A glazed cabinet door, 1032 mm high, needs the upright that carries its hinges. Datum: the door's front face, the stile's outer edge and its mid-height.

Two rails, cut from whatever section you choose, meet it at 45 degrees. Steel corner keys, 18.2 mm wide and 4 thick, join them inside. Each key has an M4 thread 28 mm from the crossing of the members' centre lines, 10.5 mm from the outer edge.

The 4 mm pane stands 2.5 mm in from the outer edge, in a gasket 6 mm thick overall.

Three hinge heads sit at 386 below, 65 above and 386 above mid-height. Each body is 16.6 mm long, reaches 19.3 mm from the outer edge and sinks 13.3 mm from the rear face, 22 mm behind the front. Its flange takes two 3.5 mm tapping screws, 28 mm apart, 10.5 mm from the outer edge.

The door weighs about 4.6 kg. Bathroom air; black; 6,000 a year.

Glass, keys and hinges all need room in one slim bar, so I choose a 6063 aluminium extrusion, 21 mm wide and 22 deep, anodised black. It is mitre-sawn, so the rails can share the die.

In front, a 6 mm channel behind a 6 mm lip takes the gasketed pane. Behind it, a chamber 18.6 mm wide guides the keys, which slide on two small ribs. Most walls are 1.2 mm, but a 4 mm land in the rear wall gives the tapping screws thread and the key screws a full countersink. Those countersinks lie 0.2 mm further from the corner than the keys' threads, so tightening pulls the mitre shut.

Three notches, 17 mm long and 13.5 deep, take the hinge bodies with 0.2 mm round them. They cut through the outer and rear walls but leave the glass channel and the inner wall whole. Their 3.5 mm corners suit a milling cutter.

The model, in FreeCAD:

```python
"""Hinge stile. Lies turned end for end in the door."""

import FreeCAD as App
import Part
from FreeCAD import Vector

HEIGHT = 1800
BOARD = 15
PLINTH_H = 70
FRONT_H, FRONT_GAP, DRAWERS = 213, 2, 3
SIDE_H = HEIGHT - BOARD
DRAWER_Z = [PLINTH_H + BOARD + FRONT_GAP + k * (FRONT_H + FRONT_GAP) for k in range(DRAWERS)]
DIVIDER_Z = DRAWER_Z[-1] + FRONT_H + FRONT_GAP
DOOR_END_GAP = 3
DOOR_H = SIDE_H - DIVIDER_Z - BOARD - 2 * DOOR_END_GAP
FRAME, LIP = 21, 6
DOOR_T, WALL, REAR_WALL, CHANNEL, CORNER_R, EDGE_R = 22, 1.2, 2, 6, 0.4, 1.2  # the profile's section
LAND_W, LAND_T = 9, 4  # the rear wall is this thick where the screws bite
BED_Y = WALL + CHANNEL
KEY_T = 4
KEY_SCREW = 28
KEY_PLAY = 0.4
GUIDE_W = 1.5
KEY_DRAW = 0.2  # each countersink lies this much further from the corner than its thread, and draws the mitre shut
HINGE_END, HINGE_RISE = 130, 65
HINGE_Z = [HINGE_END - DOOR_H / 2, HINGE_RISE, DOOR_H / 2 - HINGE_END]
NOTCH_L = 17
NOTCH_IN = 19.5
NOTCH_DEEP = 13.5
NOTCH_R = 3.5
FLANGE_SCREWS = 28
KEY_HEAD = 8.96
CLEAR_4 = 4.5
DOOR_PILOT = 2.8
HANDS = -1, 1

INWARD = Vector(0, -1, 0)  # from the rear face into the bar


def frame_screws(heights):
    return [Vector(FRAME / 2, DOOR_T, z) for z in heights]


def key_screws(length, draw=0):
    return frame_screws([end * ((length - FRAME) / 2 - KEY_SCREW - draw) for end in HANDS])


FLANGE_Z = [z + s * FLANGE_SCREWS / 2 for z in HINGE_Z for s in HANDS]


def prism(points, direction):
    return Part.Face(Part.makePolygon(points + points[:1])).extrude(direction)


def edges_along(shape, axis):
    return [e for e in shape.Edges if abs(e.tangentAt(e.FirstParameter).dot(axis)) > 0.99]


def frame_bar(length):
    """One chamber that guides the corner keys, and in front of it the channel for the pane; x runs inward."""
    low = -length / 2
    outline = [(0, 0), (LIP, 0), (LIP, WALL), (WALL, WALL), (WALL, BED_Y), (FRAME, BED_Y), (FRAME, DOOR_T), (0, DOOR_T)]
    chamber = Part.makeBox(
        FRAME - 2 * WALL, DOOR_T - REAR_WALL - BED_Y - WALL, length, Vector(WALL, BED_Y + WALL, low)
    )
    land = Part.makeBox(LAND_W, LAND_T, length, Vector((FRAME - LAND_W) / 2, DOOR_T - LAND_T, low))
    guide_ribs = [
        Part.makeBox(GUIDE_W, WALL, length, Vector(x, DOOR_T - LAND_T - KEY_T - KEY_PLAY - WALL, low))
        for x in (WALL, FRAME - WALL - GUIDE_W)
    ]
    bar = prism([Vector(x, y, low) for x, y in outline], Vector(0, 0, length))
    bar = bar.cut(chamber.cut([land] + guide_ribs))
    along = Vector(0, 0, 1)
    bar = bar.makeFillet(CORNER_R, [e for e in edges_along(bar, along) if e.CenterOfMass.x > 1e-4])
    return bar.makeFillet(EDGE_R, [e for e in edges_along(bar, along) if e.CenterOfMass.x < 1e-4])


def mitred(length):
    outer, inner = length / 2 + FRAME, length / 2 - 2 * FRAME
    corners = [(-FRAME, -outer), (2 * FRAME, -inner), (2 * FRAME, inner), (-FRAME, outer)]
    between_mitres = prism([Vector(x, -DOOR_T, z) for x, z in corners], Vector(0, 3 * DOOR_T, 0))
    return frame_bar(length + 2 * FRAME).common(between_mitres)


def frame_member(length):
    member = mitred(length)
    for point in key_screws(length, KEY_DRAW):
        member = member.cut(Part.makeCylinder(CLEAR_4 / 2, LAND_T, point, INWARD))
        member = member.cut(Part.makeCone(KEY_HEAD / 2, 0, KEY_HEAD / 2, point, INWARD))
    return member


# notches for the hinge heads
notches = []
for z in HINGE_Z:
    notch = Part.makeBox(
        2 * NOTCH_IN, NOTCH_DEEP, NOTCH_L, Vector(-NOTCH_IN, DOOR_T - NOTCH_DEEP, -z - NOTCH_L / 2)
    )
    notches.append(notch.makeFillet(NOTCH_R, edges_along(notch, INWARD)))

pilots = [
    Part.makeCylinder(DOOR_PILOT / 2, LAND_T, point, INWARD) for point in frame_screws([-z for z in FLANGE_Z])
]

result = frame_member(DOOR_H).cut(notches + pilots)
Part.show(result)
```
